Near its corners, a drone's frame needs spacers that hold two 2.5 mm plates exactly 50 mm apart, each plate offering a 5.5 mm hole on the spacer's axis. At the rear, a folding arm of 45 mm tube also comes to rest against the spacer at mid-height: a careless push of 50 N at the arm's end, 525 mm from its hinge, arrives 104 mm from the hinge as about 250 N sideways. The product takes four, so 400 are made a year, for use outdoors among farm chemicals.

The post is a spacer first and a buffer second. Round 6061-T6 bar, 10 mm across, is faced to 50 mm and tapped M5 from both ends on the lathe, so one screw through each plate holds it and either end can go up.

The threads are 12 mm deep and their core holes end 14.4 mm in. That leaves 21 mm of solid bar in the middle, just where the arm touches. Taken as a simple beam, 250 N there gives 250 × 50 / 4 = 3.1 N m, or 32 MPa in a 10 mm bar, which 6061-T6 carries easily. A tube or a through-thread would put the hollow at the worst place.

Being round, it meets the arm the same way however it is turned when tightened. Chamfers of 0.4 mm keep burrs from holding the plates off the end faces.

The model, in CadQuery:

```python
"""Frame post."""

import math
import cadquery as cq

PITCH = {3: 0.5, 4: 0.7, 5: 0.8, 6: 1, 8: 1.25}
LEAD_IN = 0.4
FRAME_GAP = 50
POST_D = 10
POST_THREAD = 12


def tapped(body, d, face, depth):
    """Blind threads from the face, depth signed; the core hole goes three pitches further."""
    plane = cq.Workplane("XY", origin=(0, 0, face))
    thread = plane.circle(d / 2).extrude(depth)
    core = plane.circle((d - PITCH[d]) / 2).extrude(depth + math.copysign(3 * PITCH[d], depth))
    return body.cut(thread).cut(core)


def post(length):
    piece = cq.Workplane("XY").circle(POST_D / 2).extrude(length).edges("%CIRCLE").chamfer(LEAD_IN)
    piece = tapped(piece, 5, 0, POST_THREAD)
    return tapped(piece, 5, length, -POST_THREAD)


result = post(FRAME_GAP)
```
